Four rollers, 90 degrees apart, press a soft tube against this hinged part. Datum: shaft axis, motor face z = 0, x right, y up, z forward; part closed.

- Rollers reach 16.8 mm radius; the closed gap is 1.3 mm.
- Tube: 5 mm, centred at z = 14, 8.2 mm wide when flat, legs leaving downward at x = ±17.2. It pushes up with 80 N.
- Rotor cap: 34 mm across, from z = 18.9.
- Base face: z = 8. Its lug, at x = -28.4 to -25.6 and up to z = 11, stops this part when it is 111 degrees open.
- Hinge pin: 3.95 mm, fixed in this part at (-24.5, -4.2), to z = 18.5; its 5 mm collar ends at z = 9.2.
- Lever pin: 2.95 mm, fixed at (24.5, -4.2), z = 13.3 to 18.5. The 3 mm lever behind it swings 15 degrees.
- Lever spring: 6 mm, along x from 7.7 to 22.7, at y = 22, z = 11.7.

Limits: 65 mm wide, z = 26. Wiped with ethanol. 10,000 a year.

One roller must always seal, so the concentric track has to span more than 90 degrees. I give it 96, at 16.8 + 1.3 = 18.1 mm radius. Ramps at both ends then open the gap gradually, which softens the torque peaks.

The track's floor is 9.2 mm wide for the 8.2 mm flattened tube. Lips 0.5 mm high keep the tube centred and still clear the rotor cap by 0.6 mm.

Glass-filled PPS is stiff and stands ethanol. Under load, play in the pins and sag still open the gap from 1.3 to 1.6 mm. That is 0.8 of the tube's two 1 mm walls, so the roller still seals, and the tube is then 8.2 mm wide. Moulding suits the shape: a slide draws the track downward, so it needs no draft, and the back is cored to walls near 2 mm. The gate is at the hinge leg, which keeps the weld line out of the track.

Both pin holes are reamed and take slip fits with glue, because PPS is too brittle for a press fit. A counterbore seats the hinge collar. The coring also forms a cradle for the spring and a slanted wall that stops the lever.

The model, in CadQuery:

```python
"""Block."""

from math import acos, atan2, cos, degrees, hypot, radians, sin, tan
import cadquery as cq

SIDE, CORNER_R, EDGE_R = 57, 5, 4.6
WALL, DRAFT, PLAY = 2, 1, 0.2
PIN_D = 3
BASE_T = 8
RIB_W = 1.5
ROLLER_D = 8
ROLLER_R = 12.8
TUBE_Z = 14
HOLDER_TOP = -10.5
ARCH_R = 18.7
GAP, TRACK_W = 1.3, 9.2
BLOCK_REAR, BLOCK_FRONT, LEG_R = BASE_T + PLAY, 21.4, 4
HINGE = (LEG_R - SIDE / 2, -4.2)
PIVOT = (-HINGE[0], HINGE[1])
TRACK_R = ROLLER_R + ROLLER_D / 2 + GAP
TRACK_ARC, RAMP_END, LIP_H, LIP_FRONT, WINDOW_R = 96, (20.6, 6.5), 0.5, 19.6, 18.1
SLIT_X, SLIT_Z, SLIT_W = 22.5, 13.2, 0.6
HINGE_D = 4
PIN_FLOOR = 19
COLLAR_D = 5
COLLAR_T = 1.2
LEVER_T, LEVER_Z, LEVER_SWING = 3, 10.2, 15
LEVER_IN = -1.8
SHOULDER = 18.7
SPRING_ARM = 26.2
SPRING_D = 6
SPRING_L = 15
CRADLE_L = 3
REBATE_Z = LEVER_Z + LEVER_T + PLAY / 2
SPRING_AT = (PIVOT[0] + LEVER_IN - SPRING_L, PIVOT[1] + SPRING_ARM, LEVER_Z + LEVER_T / 2)
OPEN = 111


def polar(r, angle):
    return r * cos(radians(angle)), r * sin(radians(angle))


def bore(at, d, start, end):
    """A cylinder of diameter d from height start to end."""
    return cq.Workplane(origin=(*at, start)).circle(d / 2).extrude(end - start)


def rounded_block(side, r, height):
    """A drafted square block with round corners, standing on the block's rear."""
    profile = cq.Sketch().rect(side, side).vertices().fillet(r)
    return cq.Workplane(origin=(0, 0, BLOCK_REAR)).placeSketch(profile).extrude(height, taper=DRAFT)


def track_line(trim=0):
    """From right to left: a ramp, the concentric track, and an equal ramp. Each end is shortened by the share trim of the length."""
    x, y = RAMP_END
    start = 90 - TRACK_ARC / 2
    ux, uy = polar(1, start)
    along = x * ux + y * uy
    ramp_r = (x**2 + y**2 + TRACK_R**2 - 2 * TRACK_R * along) / (2 * (along - TRACK_R))
    cx, cy = polar(TRACK_R + ramp_r, start)  # the ramp's centre
    ramp_arc = degrees(atan2(y - cy, x - cx)) - (start - 180)
    length = TRACK_R * radians(TRACK_ARC) + 2 * ramp_r * radians(ramp_arc)
    ramp_arc -= degrees(trim * length / ramp_r)

    ramp = []
    for angle in (ramp_arc, ramp_arc / 2, 0):
        dx, dy = polar(ramp_r, start - 180 + angle)
        ramp.append((cx + dx, cy + dy))
    end, middle, joint = ramp
    return (
        cq.Workplane()
        .moveTo(*end)
        .threePointArc(middle, joint)
        .threePointArc((0, TRACK_R), (-joint[0], joint[1]))
        .threePointArc((-middle[0], middle[1]), (-end[0], end[1]))
    )


def track_opening():
    """The arch under the block: the track, and room for the tube's legs."""
    x, y = RAMP_END
    foot = x + SIDE * tan(radians(DRAFT))
    return track_line().lineTo(-foot, y - SIDE).lineTo(foot, y - SIDE).close()


def block_arch():
    """The room under the block as far as its front wall. Two lips with sloping flanks centre the tube and leave it room to spread."""
    path = track_line(0.08).wire().val()
    section = cq.Plane(origin=path.startPoint(), xDir=(0, 0, 1), normal=path.tangentAt(0) * -1)
    arch = track_opening().extrude(LIP_FRONT - BLOCK_REAR).translate((0, 0, BLOCK_REAR))
    for side, land in ((-1, 0.3), (1, 1)):  # the rear lip's back slopes too, and rides on to the base
        mid = TUBE_Z + side * (TRACK_W / 2 + LIP_H + land / 2)
        base = land / 2 + 2 * LIP_H
        lip = (
            cq.Workplane(section)
            .polyline([(mid - base, -LIP_H), (mid + base, -LIP_H), (mid + land / 2, LIP_H), (mid - land / 2, LIP_H)])
            .close()
            .sweep(path, transition="transformed")
        )
        arch = arch.cut(lip)
    return arch


def block_hollow():
    """The coring of the block from behind, the spring's cradle, and the rebate for the lever."""
    x, y, z = SPRING_AT
    floor, shoulder, swing = BLOCK_FRONT - WALL, PIVOT[1] + SHOULDER + 0.6, radians(LEVER_SWING)
    height = floor - BLOCK_REAR
    stop = [(PIVOT[0] + LEVER_IN / cos(swing) - (h - PIVOT[1]) * tan(swing) - 0.1, h) for h in (shoulder, RAMP_END[1] - 1)]

    hollow = rounded_block(SIDE - 2 * WALL, CORNER_R - WALL, height).faces(">Z").edges().fillet(EDGE_R - WALL)

    opening = track_opening().val()
    front = opening.offset2D(WALL, "intersection")[0].translate(cq.Vector(0, 0, floor))
    rear = opening.offset2D(WALL - height * tan(radians(DRAFT)), "intersection")[0].translate(cq.Vector(0, 0, BLOCK_REAR))
    track_wall = cq.Solid.makeLoft([front, rear], True)
    hollow = hollow.cut(cq.Workplane(obj=track_wall))

    legs = (0, HINGE[1] + LEG_R - 0.6 - SIDE / 2, SIDE, SIDE)
    bearer = (HINGE[0], HINGE[1] + LEG_R * tan(radians(OPEN / 2)) + 0.2, 2 * LEG_R, WALL)  # where the open block lies on the lug
    ribs = [(side * (x - RIB_W / 2), SIDE / 2, RIB_W, SIDE / 2) for side in (-1, 1)]
    cradle = (x + (CRADLE_L - 1) / 2, y, CRADLE_L + 1, 2 * SPRING_D)
    for wall_x, wall_y, width, length in (legs, bearer, *ribs, cradle):
        wall = cq.Workplane(origin=(wall_x, wall_y, floor)).rect(width, length).extrude(-height, taper=DRAFT)
        hollow = hollow.cut(wall)

    # the spring's cradle
    rise, half = floor - z - 0.5, (SPRING_D - 1.5) / 2
    tip = half - rise * tan(radians(DRAFT))
    spring = (
        cq.Workplane(cq.Plane(origin=(x, y, z), xDir=(0, 1, 0), normal=(1, 0, -tan(radians(DRAFT / 2)))))
        .circle(SPRING_D / 2 + PLAY)
        .extrude(CRADLE_L + 1)
        .moveTo(0, -(SPRING_D + PLAY) / 2)
        .rect(SPRING_D + 2 * PLAY, SPRING_D + PLAY)
        .extrude(CRADLE_L + 1)
        .polyline([(-half, 0), (half, 0), (tip, rise), (-tip, rise)])
        .close()
        .extrude(CRADLE_L + 1)
    )

    # its slanted wall stops the lever
    rebate = (
        cq.Workplane(origin=(0, 0, BLOCK_REAR))
        .polyline([*stop, (stop[1][0], HOLDER_TOP), (SIDE / 2 + 1, HOLDER_TOP), (SIDE / 2 + 1, shoulder)])
        .close()
        .extrude(REBATE_Z - BLOCK_REAR, taper=DRAFT)
    )
    return hollow.union(spring).union(rebate)


def window(r, z):
    """The outline of the front wall's window at height z: an arc of radius r and its two tangents."""
    flank = degrees(atan2(PIVOT[1], PIVOT[0]) + acos((WINDOW_R + LEG_R - 0.3) / hypot(*PIVOT)))
    top = cq.Vector(*polar(r, flank))
    foot = top + cq.Vector(*polar(SIDE / 2, flank - 90))
    return (
        cq.Workplane(origin=(0, 0, z))
        .moveTo(foot.x, foot.y)
        .lineTo(top.x, top.y)
        .threePointArc((0, r), (-top.x, top.y))
        .lineTo(-foot.x, foot.y)
        .close()
    )


depth = BLOCK_FRONT - BLOCK_REAR
block = rounded_block(SIDE, CORNER_R, depth).faces(">Z").edges().fillet(EDGE_R)

# two legs with round ends
legs = (
    cq.Workplane(origin=(0, 0, BLOCK_REAR))
    .moveTo(SIDE / 2, PIVOT[1])
    .lineTo(SIDE / 2, PIVOT[1] + SIDE)
    .lineTo(-SIDE / 2, HINGE[1] + SIDE)
    .lineTo(-SIDE / 2, HINGE[1])
    .threePointArc((HINGE[0], HINGE[1] - LEG_R), (HINGE[0] + LEG_R, HINGE[1]))
    .lineTo(PIVOT[0] - LEG_R, PIVOT[1])
    .threePointArc((PIVOT[0], PIVOT[1] - LEG_R), (SIDE / 2, PIVOT[1]))
    .close()
    .extrude(depth, taper=DRAFT)
)
block = block.intersect(legs)

# the front wall clears the rotor's cap
block = block.cut(window(WINDOW_R, LIP_FRONT).extrude(BLOCK_FRONT - LIP_FRONT))
# its edge is bevelled
block = block.cut(window(ARCH_R, BLOCK_FRONT).extrude(WINDOW_R - ARCH_R, taper=45))

block = block.cut(block_arch()).cut(block_hollow())
# the tube passes this end of the track
block = block.edges(cq.selectors.NearestToPointSelector((*RAMP_END, LEVER_Z))).fillet(0.5)

block = (
    block.cut(bore(HINGE, HINGE_D, BLOCK_REAR, PIN_FLOOR))
    .cut(bore(HINGE, COLLAR_D + PLAY, BLOCK_REAR, BASE_T + COLLAR_T))
    .cut(bore(PIVOT, PIN_D, BLOCK_REAR, PIN_FLOOR))
)

# a fine slit in the top runs out into the rounded edge
slit = cq.Workplane(origin=(SLIT_X, SIDE / 2, SLIT_Z)).box(SLIT_W, SLIT_W, depth, centered=(True, True, False))
block = block.cut(slit)

result = block
```
